- Holds a replaceable needle on a lifting arm, and must rise 4 mm if the needle meets something hard.
- Datum: needle axis, on the arm's ledge. The ledge is 28 mm wide and ends 23 mm in front of the axis. Behind, the arm's wall stands 28 mm away, with a 5.5 mm radius in the corner.
- Two shoulder screws, 6 mm across and 30 long, stand on the ledge: 8 mm left and 17 in front, 8 right and 17 behind (or mirrored). Springs and stop bushes on them sit above the holder; the bushes take 16 mm when closed.
- The two equal springs press down with 83 N at most.
- Needle hub: 12 mm shank, with a collar that rests on top of the holder; a 4.2 mm wide groove lies 5 mm below the collar. Changed by hand, without tools.
- A proximity switch looks down on the rear corner that has no screw.
- 60 a year.

The float sets the thickness: 30 mm of shoulder, less 16 of closed bushes and 4 of travel, leaves 10 mm.

The block is 28 mm wide like the ledge and 50 long, from the ledge's tip to 1 mm short of the wall. A 4.5 mm chamfer on its lower rear edge clears the radius in the corner, so it sits flat.

The two 6.2 mm guide holes lie on a diagonal through the needle. The springs' resultant then runs down the needle's axis and doesn't tilt the block. The diagonal also leaves the rear corner solid for the switch, and lets an M4 thread run in from the front beside the front hole, with 2.9 mm of metal between them.

A thumb screw in that thread, at half the thickness, meets the hub's groove 5 mm down. The hub's bore is 12.1 mm, with a lead-in on top. Milled from 6061-T6 bar in three set-ups.

The model, in build123d:

```python
"""Needle holder. Two springs hold it down on the arm. It rises when the hub lands on the pot's lid, or when the needle meets anything harder than a stopper.

Drawn in the arm's place on its lift: x runs down, y forward from the panel behind the arm, z to the left as seen from the front.
The needle's axis meets the ledge at x = 18, y = 54, z = 0.
"""

from build123d import *

PLATE = 8  # aluminium plate of the mechanisms
LEAD_IN = 0.5
DOWN = (Align.CENTER, Align.CENTER, Align.MAX)


def face_at(origin, out, x=None):
    """A place whose z axis stands out of a face."""
    return Location(Plane(origin=origin, x_dir=x, z_dir=out))


TOWER_Y0 = 310
TOWER_D = 200
TOWER_Y1 = TOWER_Y0 + TOWER_D
HUB_SHANK = 12
RACK_WIDE = 50
POT_Y = 388
BATTEN_T = 10
PANEL_Y = TOWER_Y1 - RACK_WIDE - BATTEN_T - PLATE
GUIDE_H = 13
SEAT_T = 6
SEAT_W = 28
NEEDLE_ARM_DROP = 28
NEEDLE_ARM_T = 10
NEEDLE_ARM_BACK = 7
NEEDLE_OUT = PANEL_Y - POT_Y
NEEDLE_HOLDER_T, NEEDLE_HOLDER_REACH, FLOAT_PINS = 10, 23, [(-8, -17), (8, 17)]  # about the needle: across the arm, and toward the panel
SHOULDER_D = 6


def holes(places, d, depth=None, on=Location()):
    with Locations(on), Locations(*places):
        Hole(d / 2, depth)


def lead_in(places, d, on=Location()):
    """A 45 degree chamfer on the mouth of each bore."""
    with Locations(on), Locations(*places):
        Cone(d / 2, d / 2 + LEAD_IN, LEAD_IN, align=DOWN, mode=Mode.SUBTRACT)


ARM_FACE, ARM_LEG, ARM_TIP = GUIDE_H + SEAT_T + NEEDLE_ARM_BACK, NEEDLE_ARM_DROP - NEEDLE_ARM_T, NEEDLE_OUT + NEEDLE_HOLDER_REACH
NEEDLE_SEAT = face_at((ARM_LEG, NEEDLE_OUT, 0), (-1, 0, 0), (0, 0, -1))  # on the arm's leg: z up, y toward the panel

top, rear = ARM_LEG - NEEDLE_HOLDER_T, ARM_FACE + 1
mouth = NEEDLE_SEAT * Pos(0, 0, NEEDLE_HOLDER_T)
with BuildPart() as holder:
    with BuildSketch() as outline:
        with BuildLine():
            Polyline((top, rear), (ARM_LEG, rear), (ARM_LEG, ARM_TIP), (top, ARM_TIP), close=True)
        make_face()
        chamfer(outline.vertices().sort_by_distance((ARM_LEG, rear))[0], 4.5)
    extrude(amount=SEAT_W / 2, both=True)
    holes([(0, 0)], HUB_SHANK + 0.1, NEEDLE_HOLDER_T, mouth)
    lead_in([(0, 0)], HUB_SHANK + 0.1, mouth)
    holes(FLOAT_PINS, SHOULDER_D + 0.2, NEEDLE_HOLDER_T, mouth)
    holes([(0, 0)], 4, NEEDLE_HOLDER_REACH, face_at((top + NEEDLE_HOLDER_T / 2, ARM_TIP, 0), (0, 1, 0)))

result = holder.part
```
